A small one: the drone's satellite antenna needs something to sit on at the top of its mast. The mast is an upright tube, 6 mm outside, and its top end is the datum.

The antenna is a flat puck, 55 mm across, weighing 36 g, stuck down with double-sided tape at the datum's height. Its cable leaves from the middle of its underside and runs down inside the mast. It also holds the compass, so keep anything magnetic away. Nothing may show beyond the puck's edge.

A hard landing is 14 g, about 5 N. The aircraft's safety switch is a knob in the middle of the puck's top, and the operator presses it by hand: allow 20 N downward. Otherwise there is only wind and rain. The puck must sit square to the mast. We build 200 aircraft a year, one each.

The compass rules out ordinary steel, and the shape is a disc on a short sleeve, so I turn it from 6061-T6.

The disc is 30 mm across and 2 mm thick. That gives the tape about 680 mm², far more than 5 N asks for, and keeps the edge hidden well inside the 55 mm puck.

Under it the sleeve is 10 mm across, and the whole piece is 8 mm tall. A 6.1 mm hole runs right through, so the mast comes up flush with the top face and its full 8 mm is glued. That is about 150 mm² of glue, which a 20 N press on the switch loads with only 0.13 N/mm²; the tape is merely squeezed. That length also keeps the disc square: with 0.1 mm of play it can lean less than 1° while the glue sets. The open hole lets the cable go straight from the puck into the mast. The lower outer edges have 0.5 mm chamfers.

CAD program (CadQuery, mm):

```python
"""Antenna seat."""

import cadquery as cq

MAST_D = 6
ANTENNA_SEAT = (30, 2, 10, 8)
MAST_HOLE_D = MAST_D + 0.1

flange = cq.Workplane("XY").circle(ANTENNA_SEAT[0] / 2).extrude(-ANTENNA_SEAT[1]).edges("<Z").chamfer(0.5)
spigot = cq.Workplane("XY").circle(ANTENNA_SEAT[2] / 2).extrude(-ANTENNA_SEAT[3]).edges("<Z").chamfer(0.5)

seat = flange.union(spigot).faces(">Z").workplane(origin=(0, 0, 0)).hole(MAST_HOLE_D)

result = seat
```
